- Closes the mouth of a grease-filled cap round a cable that is pushed in, and stops the cap from sliding off its connector by itself.
- Datum: the cap's mouth plane.
- Seat: an oval recess in the cap, 32.7 x 20.2 mm and 3 mm deep, narrowing with 0.5° draft. Behind it the cap is 31.5 x 19 mm inside.
- In front: the connector's flat plastic wall, which ends 4.5 mm above the oval's centre, so the lower part is mostly open. A round-topped cable opening, up to 20 mm wide at the wall's lower edge, cuts through the wall to 13.3 mm above the centre. The cap has 0.1 mm of play away from the wall at the wall's lower edge, and up to 0.3 mm at its top, as the slot that guides the cap is drafted.
- Cables: about 8 to 17.5 mm in diameter. Their height along the oval's long axis varies by up to 12 mm.
- Silicone grease inside, rain outside, cable at 90 °C.
- 400,000 a year, fitted without glue.

A round hole would suit one cable at one height. Two lips, 0.8 mm thick, with a slit 25 mm long and 0.5 mm wide between them, open wherever the cable comes through and lie against its sides to hold the grease back. A wedge-shaped gap stays open above and below the cable, where only the grease's own stiffness holds it. So the lips as drawn miss the need to close the mouth round the cable. Each lip must be divided into tongues 3 mm wide, by cuts from the slit to 1 mm short of the ring. Then only the tongues that the cable touches bend away, and the others stay flat and shut the slit above and below it. Less than a tongue's width stays open at the cable's top and bottom, for the grease to fill. Blades on the mould's core can form these cuts too.

The lips hang in an oval ring, 33.1 x 20.6 mm outside. That is 0.2 mm a side larger than the recess, so the ring stays in by its own squeeze. In the recess its 17.8 mm opening shrinks to about 17.4 mm, so the thickest cable has to press the soft ring back by 0.1 mm as it passes.

The rim stands 0.3 mm out of the mouth. With only 0.1 mm of play at the wall's lower edge, it is pressed 0.2 mm against the wall there; towards the top the play grows to 0.3 mm and the rim barely touches. The lower part of the contact gives the friction that keeps the cap in place, as the filled cap weighs only about 15 g. Below the wall's edge and in its cable opening, only the lips close the mouth.

TPE gives this soft fit straight from an injection mould. A thin blade on the core forms the slit, so nothing is cut afterwards.

CAD program (build123d, mm):

```python
"""Cap seal. The origin is the centre of the cap's mouth; z runs into the cap, y along the oval."""

from build123d import *

DRAFT = 0.5
CAP_W = 22
CAP_H = 34.5
CAP_WALL = 1.5
REBATE_W = 0.6
REBATE_L = 3
RING_T, RING_GRIP, RING_PROUD, LIPS_T, LIPS_L, LIPS_GAP = 1.2, 0.2, 0.3, 0.8, 25, 0.5


def oval(inset):
    """The cap's outline at its mouth, so far inside its outer face."""
    with BuildSketch() as outline:
        SlotOverall(CAP_H - 2 * inset, CAP_W - 2 * inset, rotation=90)
    return outline.sketch


inset = CAP_WALL - REBATE_W - RING_GRIP
with BuildPart() as seal:
    with BuildSketch(Plane.XY.offset(-RING_PROUD)):
        add(oval(inset))
    extrude(amount=RING_PROUD + REBATE_L, taper=DRAFT)
    with BuildSketch(Plane.XY.offset(-RING_PROUD)):
        add(oval(inset + RING_GRIP + RING_T))
    extrude(amount=RING_PROUD + REBATE_L - LIPS_T, taper=DRAFT, mode=Mode.SUBTRACT)
    with BuildSketch():
        SlotOverall(LIPS_L, LIPS_GAP, rotation=90)
    extrude(amount=REBATE_L, mode=Mode.SUBTRACT)

result = seal.part
```
